A drone's scanning radar has to stand upright on a nose cover that slopes down toward the front. The datum is the point where the radar's upright axis meets the cover.

- The cover falls 23.5° toward the nose. M3 screws go through it square to its surface: one 65 mm up the slope on the middle line, two 44 mm down the slope and 29 mm to each side.
- The radome is a cup 76 mm outside and 72 mm inside. Its rim stands level, 33 mm above the datum, and is glued on.
- The radar's motor stands 5 mm higher than that rim, on two M3 screws 19 mm apart across the aircraft. Its lead leaves through the middle.
- Motor and scanner weigh 190 g and turn at 900 rpm; bumps reach 3 g.
- Rain, spray and hosing.
- 15,000 a year.

The scanner needs a level, rigid seat, because any wobble shows up in its picture. I cast the base in A380, which also takes heat from the motor.

It is a hollow cone on a slanted foot. The die parts along the slope of the cover, so the foot comes out flat without a slide. The wall is about 2.5 mm, as is the roof that carries the motor. The roof has two 3.4 mm screw holes and an 8 mm hole for the lead.

A spigot 71.8 mm across enters the radome, leaving 0.1 mm all round for glue, and a shoulder carries the rim. Below it the cone widens toward the cover.

The 3 mm foot stretches into a rounded point up the slope to reach the rear screw, and stays short in front. Its three holes are square to the slope and not to the die's draw, so they are drilled afterwards in a jig.

The model, in CadQuery:

```python
"""Radar base. Its origin is the middle of the radome's rim, straight above the datum; z points up and x toward the tail.

RADAR_SEAT and SPINE_TOP are places in the drone's frame, which itself slopes down 10.5 degrees toward the nose; the cover slopes 13 degrees more.
"""

import math
import cadquery as cq

FRAME_SLOPE = 10.5
CAST_DRAFT = 1.5
SPINE_TOP = (-388, 0, 84)
SPINE_SLOPE = 13
SMALL_MOTOR_SCREWS = [(0, -9.5), (0, 9.5)]
RADAR_SEAT = (-455, 0, 100)
RADOME_D = 76
RADAR_BOLTS = [(-10, 0), (-119, -29), (-119, 29)]  # up the nose cover's slope and across it, from SPINE_TOP


def slope(angle):
    return math.tan(math.radians(angle))


def spin(profile):
    """Revolves a half section of (radius, height) points about the z axis."""
    return cq.Workplane("XZ").polyline(profile).close().revolve(360, (0, 0), (0, 1))


RADAR = cq.Location(RADAR_SEAT, (0, 1, 0), FRAME_SLOPE)
SPINE = cq.Location(SPINE_TOP, (0, 1, 0), -SPINE_SLOPE)


def make_radar_base(machined=True):
    slant, r = RADAR.inverse * SPINE, RADOME_D / 2
    cover = cq.Workplane(cq.Plane(slant))

    # flange, 3 thick, lying on the nose cover
    outline = (
        cq.Sketch()
        .polygon([(-47, -47), (22, -47), (66, -12), (66, 12), (22, 47), (-47, 47), (-47, -47)])
        .reset().vertices(">>X[1]").fillet(45)
        .reset().vertices("<X").fillet(24)
        .reset().vertices(">X").fillet(14)
        .reset()
    )
    flange = (
        cq.Workplane("XY", origin=(0, 0, -60))
        .placeSketch(outline)
        .extrude(65, taper=CAST_DRAFT)
        .intersect(cover.rect(400, 400).extrude(3))
    )

    # hollow tower up to the radome's rim
    tower = spin(
        [(0, -60), (r + 4.5, -60), (r + 1, 0), (r - 2.1, 0), (r - 2.3, 5), (0, 5)]
    ).intersect(cover.rect(400, 400).extrude(200))
    part = flange.union(tower).cut(
        spin([(0, -60), (r + 2, -60), (r - 1.4, -2.5), (r - 4.5, -2.5), (r - 4.8, 2.5), (0, 2.5)])
    )

    # motor shaft and screws
    part = part.cut(
        cq.Workplane("XY", origin=(0, 0, 2.5))
        .circle(8 / 2)
        .pushPoints(SMALL_MOTOR_SCREWS)
        .circle(3.4 / 2)
        .extrude(2.5)
    )

    if machined:
        # drilled holes with their points
        core, depth = 3.4 / 2, 3.5
        drill = spin([(0, 0), (core, 0), (core, depth), (0, depth + core / slope(59))]).val()
        for x, y in RADAR_BOLTS:
            part = part.cut(cq.Workplane(obj=drill.moved(slant * cq.Location((x, y, 0)))))
    return part


result = make_radar_base()
```
